A robot's hand, with either a gripper or a suction stem inside, wears a two-part shroud. This is the rear half. Datum: the hand's axis at the wrist flange; x to the rear, z down.

- The halves meet at x = 0.
- Hand frame: 64 mm in x, 74 mm in y, 10 mm corners, underside at z = 58. M3 screws come down through it at (25, ±29) and end at z = 65.
- Inside: a gripper 32 x 66 mm down to z = 83, its fingers' feet out to y = ±36 down to z = 97; or a stem's flange, 66 mm across, down to z = 65.
- Fingers 10 mm wide, or an 18 mm tube, leave at the bottom. Finger tips are at z = 151, over pieces that stand close together.
- An air elbow hangs behind the frame at y = 19, down to z = 61, with its tube below. A second one at y = -19 lies sideways and reaches down to z = 52.5.
- A camera begins at y = -50 below z = 116.
- Two a year.

The hand is wide at the frame and must be slim over the board, so the shroud tapers: 78 x 88 mm at z = 53 and 30 x 62 mm at z = 133, for both halves together. It ends 18 mm above the finger tips and stays clear of the camera.

For two a year I print it in ABS on its narrow end and paint it. The skin is 2.4 mm measured level, thinned to 1.5 mm at the very edge of the opening. Near the bottom the rear wall slopes by about 38 degrees, so there it is only 1.9 mm thick square to its face.

It overlaps the frame by 5 mm. Inside, two bosses 12 mm high grow out of the wall and rest on the frame's underside. Their 4 mm holes take threaded inserts, since ABS threads wear out. The bosses just miss the stem's round flange.

A slot 16 mm wide in the upper rear edge, down to z = 72, makes way for the air elbow and its tube. The seam edge stands back 0.2 mm, and each seam ends in a small arched notch at the bottom.

The part in build123d (millimetres):

```python
"""Hand shroud."""

import math
from build123d import *

TOP, SIDE, BACK = Plane.XY, Plane.XZ, Plane.YZ  # views with (u, v) = (x, y), (x, z), (y, z); their heights are z, y, x


def corners(u, v, at=(0, 0)):
    return [(at[0] + a * u, at[1] + b * v) for a, b in ((1, 1), (-1, 1), (-1, -1), (1, -1))]


def disc(d, at=(0, 0)):
    return [(*at, d / 2)]


def oblong(u0, u1, v0, v1, r):
    return [(u1 - r, v1 - r, r), (u0 + r, v1 - r, r), (u0 + r, v0 + r, r), (u1 - r, v0 + r, r)]


SKIN = 2.4
SEAM = 0.4
FRAME_H = 58
SHROUD_SCREWS = corners(25, 29)
SHROUD = [(53, 39, 44, 16), (93, 35, 42, 15), (117, 27, 38, 13), (133, 15, 31, 10)]  # z, half depth, half width, corner
SHROUD_ARCH = (15, 6)  # width and height of the notch at the foot of each seam
HAND_PORTS = (19, -19)


def level(view, height):
    return view.offset(-height if view is SIDE else height)


def path(outline, inset=0):
    """The arcs and tangents of an outline."""
    circles = [(Vector(u, v), r - inset) for u, v, r in outline]
    if len(circles) == 1:
        return [Edge.make_circle(circles[0][1], Plane(circles[0][0]))]
    pairs = list(zip(circles, circles[1:] + circles[:1]))
    ways = [math.atan2((b - a).Y, (b - a).X) + math.asin((ra - rb) / (b - a).length) for (a, ra), (b, rb) in pairs]
    edges = []
    for (here, there), come, go in zip(pairs, ways[-1:] + ways, ways):
        sweep = (go - come) % math.tau if here[1] > 0 else -((come - go) % math.tau)
        a, b, c, d = (centre + Vector(math.sin(t), -math.cos(t)) * r for (centre, r), t in ((here, come), (here, come + sweep / 2), (here, go), (there, go)))
        edges += [Edge.make_three_point_arc(a, b, c), Edge.make_line(c, d)]
    return edges


def wrap(outline, inset=0):
    return Face(Wire(path(outline, inset)))


def slab(view, outline, a, b, inset=0):
    """An outline extruded from height a to b."""
    return Solid.extrude(level(view, a) * wrap(outline, inset), level(view, b).origin - level(view, a).origin)


def eased(rows, count):
    """Rows at even steps of their first size, on curves that don't overshoot."""
    rates = [[(v - u) / (b[0] - a[0]) for u, v in zip(a, b)] for a, b in zip(rows, rows[1:])]
    slopes = [rates[0], *([2 * p * q / (p + q) if p * q > 0 else 0 for p, q in zip(a, b)] for a, b in zip(rates, rates[1:])), rates[-1]]
    for i in range(count):
        at = rows[0][0] + (rows[-1][0] - rows[0][0]) * i / (count - 1)
        k = sum(row[0] <= at for row in rows[1:-1])
        h = rows[k + 1][0] - rows[k][0]
        t = (at - rows[k][0]) / h
        yield [a + (b - a) * t * t * (3 - 2 * t) + h * t * (1 - t) * ((1 - t) * p - t * q) for a, b, p, q in zip(rows[k], rows[k + 1], slopes[k], slopes[k + 1])]


def posts(view, points, d, a, b):
    return [slab(view, disc(d, p), a, b) for p in points]


def cut(*bodies):
    add(list(bodies), mode=Mode.SUBTRACT)


def shroud_body(wall=0):
    with BuildPart() as body:
        loft([level(TOP, z) * wrap(oblong(-x, x, -y, y, r), wall) for z, x, y, r in eased(SHROUD, 7)])
    return body.part


way = 1

with BuildPart() as room:
    add(shroud_body(SKIN))
    cut(*[slab(TOP, [(x, y, 5), (1.6 * x, 1.6 * y, 9)], FRAME_H, FRAME_H + 12) for x, y in SHROUD_SCREWS if x * way > 0])
with BuildPart() as shroud:
    add(shroud_body())
    cut(room.part)
    (z, x, y, r), (wide, high) = SHROUD[-1], SHROUD_ARCH
    cut(slab(TOP, oblong(-x, x, -y, y, r), z - 5, z, 1.5))
    cut(slab(SIDE, disc(wide, (0, z - high + wide / 2)), -50, 50))
    cut(*posts(TOP, SHROUD_SCREWS, 4, FRAME_H - 1, FRAME_H + 10))
    cut(slab(BACK, [(HAND_PORTS[0], 45, 8), (HAND_PORTS[0], 64, 8)], 33, 50))
    split(bisect_by=BACK.offset(way * SEAM / 2), keep=Keep.TOP if way > 0 else Keep.BOTTOM)

result = shroud.part
```
